Design the rail that holds down a row of eight battery cells, 5.36 kg each, if the pack is dropped or turned over. Allow six times the row's weight: 6 × 8 × 5.36 × 9.81 = 2,520 N, spread along it.

Heights are from the cell tops, lengths from the rear plate's front face, widths from the row's centreline.
- Rear plate, 8 mm thick: slot 56 mm wide, upper edge at 4.2 mm.
- Front plate: seat at 2 mm, from 596.1 to 604.1 mm, M4 threads at 600.1 mm, ±21 mm.
- Cell vents: 30 mm long, 18 mm wide, at 74.2 mm pitch from 38.35 mm; keep them open.
- Circuit board, 64 mm wide, underside at 27 mm, on M3 press-in standoffs for 4.2 mm holes: ±21 mm at 8.05 and 588.05 mm; 0 at 149.65, 298.05 and 446.45 mm.
- A foam pad fills the 2 mm below.

Live links start at ±49 mm. 2,000 a year.

Over a span of 603 mm the load gives 2,520 × 603 / 8 = 190,000 N·mm. The rail is a folded channel, 66 mm wide and 24 mm high, of 2 mm steel. At a vent window the edges of its legs see 190,000 × 16.7 / 9,600 = 331 MPa. S355 bears that; S235 would yield.

The legs point away from the cells and end 1 mm below the circuit board, so they use all the height there is. At 66 mm wide the rail stays 16 mm from the live links.

Each vent gets a window of 38 × 22 mm, 4 mm longer at each end and 2 mm wider at each side than the vent.

At the rear, only a flat tongue 54 mm wide enters the plate, 7 mm deep. It needs no screw there. At the front the web runs over the plate's edge and takes two M4 screws in 5 mm holes.

The rail is laser cut, folded and powder coated.

CAD program (OpenSCAD, mm):

```openscad
// Top rail. Holds a row down. Its tongue goes into the rear plate, its nose is screwed onto the front plate.
// The origin lies on the row's centreline, 298.05 mm from the rear plate's front face and 2 mm above the cell tops;
// y runs toward the front plate, z away from the cells.

$fn = 96;

eps = 0.01;
SIDES = [-1, 1];
SLAB_CORNER = 2;  // of the tongue
WIDE_CLEAR = 5;  // M4, across bends and welds
STANDOFF_HOLE = 4.2;  // M3
SHEET = 2;
RELIEF = 1;  // the legs end so far short of the rear plate
CELL_T = 71.7;
VENT_WINDOW = [38, 22];
ROW = 8;
SEPARATOR = [175, 204, 0.5];
CELL_PAD = [170, 200, 3];  // microcellular polyurethane, 100 kPa when squeezed by a quarter
PAD_SQUEEZE = 1;
CELL_GAP = SEPARATOR[2] + CELL_PAD[2] - PAD_SQUEEZE;
CELL_PITCH = CELL_T + CELL_GAP;
STACK = ROW * CELL_PITCH + CELL_GAP;  // the pads press a new row with 4.3 kN; 3 kN if every cell is 0.5 thin, 7 kN if 0.5 thick
PLATE_T = 8;
RAIL_T = SHEET;  // S355: it bears six times a row's weight
RAIL_W = 66;
RAIL_H = 24;
RAIL_RADIUS = 1.5 * RAIL_T;
RAIL_NOSE = 10;
RAIL_SCREW_PITCH = 42;
RAIL_TONGUE = [54, 7];
SENSE_BOARD = [64, 604, 1.6];
SENSE_POST_IN = 12;

// Evenly spaced values about a middle.
function spread(pitch, count, middle = 0) =
    [for (k = [0 : count - 1]) middle + (k - (count - 1) / 2) * pitch];

function grid(middle, x_pitch, y_pitch, x_count = 2, y_count = 2) =
    [for (x = spread(x_pitch, x_count, middle[0]), y = spread(y_pitch, y_count, middle[1])) [x, y]];

// A rectangle standing on the x axis, its lower corners rounded.
module trough(wide, high, radius) {
    hull() {
        for (side = SIDES)
            translate([side * (wide / 2 - radius), radius])
                circle(r = radius);
        translate([-wide / 2, radius])
            square([wide, high - radius]);
    }
}

// A folded U by its outer sizes: its back on the x axis, its legs toward +y.
module channel(wide, leg, thick, radius) {
    difference() {
        trough(wide, leg, radius + thick);
        translate([0, thick])
            trough(wide - 2 * thick, leg - thick + eps, radius);
    }
}

module slab(long, wide, thick, corner = SLAB_CORNER) {
    linear_extrude(thick)
        offset(r = corner)
            square([long - 2 * corner, wide - 2 * corner], center = true);
}

RAIL_HOLES = [for (x = spread(RAIL_SCREW_PITCH, 2)) [x, (STACK + PLATE_T) / 2]];
SENSE_HOLES = concat(
    grid([0, 0], RAIL_SCREW_PITCH, SENSE_BOARD[1] - 2 * SENSE_POST_IN),
    [for (y = spread(2 * CELL_PITCH, 3)) [0, y]]
);

module vent_windows() {
    for (y = spread(CELL_PITCH, ROW))
        translate([0, y])
            hull()
                for (side = SIDES)
                    translate([0, side * (VENT_WINDOW[0] - VENT_WINDOW[1]) / 2])
                        circle(d = VENT_WINDOW[1]);
}

module holes(places, diameter) {
    for (place = places)
        translate([place[0], place[1], -eps])
            cylinder(d = diameter, h = RAIL_T + 2 * eps);
}

module rail() {
    difference() {
        union() {
            translate([0, STACK / 2 + RAIL_NOSE, 0])
                rotate([90, 0, 0])
                    linear_extrude(STACK - RELIEF + RAIL_NOSE)
                        channel(RAIL_W, RAIL_H, RAIL_T, radius = RAIL_RADIUS);
            translate([0, -STACK / 2, 0])
                slab(RAIL_TONGUE[0], 2 * RAIL_TONGUE[1], RAIL_T);
        }
        translate([0, 0, -eps])
            linear_extrude(RAIL_T + 2 * eps)
                vent_windows();
        holes(RAIL_HOLES, WIDE_CLEAR);
        holes(SENSE_HOLES, STANDOFF_HOLE);
    }
}

rail();
```
